We need a piece that joins a 750 W servo motor to the back of a strain wave gear, in a robot's shoulder joint. The gear is packed with grease and must stay shut when a fitter takes the motor out.

Datum: the gear's rear face, on the common axis.
- Gear: 113 mm across, mouth 84 mm and 8 mm deep with the wave generator turning right behind it, eight M5 threads on a 102 mm circle, 15° to each side of 0, 90, 180 and 270°.
- Motor: pilot 70 × 2.5 mm, four M5 screws on a 90 mm circle at 45°, reaching 7 mm beyond its flange. Its shaft is 35 mm long and must end 21 mm inside the gear.
- Hub on that shaft: 30 mm in diameter from 10.5 mm behind the datum, 33.3 mm from the datum inward; up to 3,000 rpm. An M5 screw through the hub's inner end holds it to the shaft, and comes out before the motor does.
- A cable guide fixes to the motor side with two M4 screws, 47 mm out at 0 and 180°, reaching 8 mm in.

It carries 2.9 kg of motor and 7.2 N m. 300 a year.

The shaft fixes the thickness: 35 − 21 = 14 mm between motor and gear. Everything that must run true is round and on one axis, so the piece is turned from 6061 bar, then drilled, tapped and anodised. Its loads are small.

A spigot of 83.97 mm centres it in the gear's mouth. It carries an O-ring, 80 × 2 mm, in a groove of 80.8 mm root diameter, which squeezes the cord to 1.6 mm. On the motor's side a 70.03 mm recess, 3 mm deep, takes the pilot. Behind that, a 42 mm pocket holds a 30 × 42 × 7 mm shaft seal against a lip. The seal runs on the gear's own hub and not on the motor's shaft, so the gap round the hub stays shut when the motor leaves. The hub itself doesn't: its M5 screw leaves a 5.5 mm hole to the grease, which this piece can't close. The fitter must stop that hole with a tapered rubber plug as soon as the motor is out, and take the plug away before the motor goes back.

The threads for motor and cable guide are blind. The deeper holes go 11 mm into the 14. They and the holes for the gear's eight screws all lie outside the O-ring, so none of them opens a way to the grease.

The model, in FreeCAD:

```python
"""J2 motor adapter."""

import math
import FreeCAD as App
import Part
from FreeCAD import Vector

LEAD = 0.5  # lead-in chamfer of bores and spigots
FIT = 0.03
PITCH = {4: 0.7, 5: 0.8}
CLEARANCE = {5: 5.5}
GUIDE_SCREW_R = 47
MOTOR_FLANGE_T = 9
MOTOR_PILOT = 70
MOTOR_PCD = 90
GEAR_TAIL = (113, 84)  # diameter, mouth
J2_ADAPTER_T = 14
J2_ADAPTER_PCD = 102
J2_SEAL = (30, 42, 7)


def polar(r, angle, centre=(0, 0)):
    return centre[0] + r * math.cos(math.radians(angle)), centre[1] + r * math.sin(math.radians(angle))


def circle_of(pcd, count, start=0):
    return [polar(pcd / 2, start + 360 * k / count) for k in range(count)]


def revolved(points):
    """A section in r and z, swung about z."""
    corners = [Vector(r, 0, z) for r, z in points]
    face = Part.Face(Part.makePolygon(corners + corners[:1]))
    return face.revolve(Vector(0, 0, 0), Vector(0, 0, 1), 360)


def hole(point, d, z0, z1):
    return Part.makeCylinder(d / 2, z1 - z0, Vector(*point, z0))


def tapped(points, size, length, grip):
    """Blind threads in the motor side, each with its core hole."""
    pitch = PITCH[size]
    thread = math.ceil(2 * (length - grip + 1.6 * pitch)) / 2
    drilled = thread + math.ceil(4 * pitch) / 2
    holes = []
    for point in points:
        holes.append(hole(point, size, -J2_ADAPTER_T - 0.1, -J2_ADAPTER_T + thread))
        holes.append(hole(point, size - pitch, -J2_ADAPTER_T - 0.1, -J2_ADAPTER_T + drilled))
    return holes


def cleared(points, size):
    """Clearance holes through the flange."""
    return [hole(point, CLEARANCE[size], -J2_ADAPTER_T - 0.1, 0.1) for point in points]


flange_r = GEAR_TAIL[0] / 2
spigot_r = (GEAR_TAIL[1] - FIT) / 2
groove_r = 80.8 / 2
pilot_r = (MOTOR_PILOT + FIT) / 2
seal_r = J2_SEAL[1] / 2
lip_r = 38 / 2
bore_r = 44 / 2

outside = [
    (flange_r - LEAD, -J2_ADAPTER_T),
    (flange_r, -J2_ADAPTER_T + LEAD),
    (flange_r, -LEAD),
    (flange_r - LEAD, 0),
    (spigot_r, 0),
    (spigot_r, 1.6),
    (groove_r, 1.6),
    (groove_r, 4.3),
    (spigot_r, 4.3),
    (spigot_r, 6 - LEAD),
    (spigot_r - LEAD, 6),
]
inside = [
    (pilot_r + LEAD, -J2_ADAPTER_T),
    (pilot_r, -J2_ADAPTER_T + LEAD),
    (pilot_r, -11),
    (seal_r + LEAD, -11),
    (seal_r, -11 + LEAD),
    (seal_r, -3.7),
    (lip_r + LEAD, -3.7),
    (lip_r, -3.7 + LEAD),
    (lip_r, -2 - LEAD),
    (lip_r + LEAD, -2),
    (bore_r, -2),
    (bore_r, 6 - LEAD),
    (bore_r + LEAD, 6),
]
adapter = revolved(outside + inside[::-1])

J2_ADAPTER_HOLES = circle_of(J2_ADAPTER_PCD, 4, 15) + circle_of(J2_ADAPTER_PCD, 4, -15)
holes = cleared(J2_ADAPTER_HOLES, 5)
holes += tapped(circle_of(MOTOR_PCD, 4, 45), 5, 16, MOTOR_FLANGE_T)
holes += tapped(circle_of(2 * GUIDE_SCREW_R, 2), 4, 16, 8)

result = adapter.cut(holes)
Part.show(result)
```
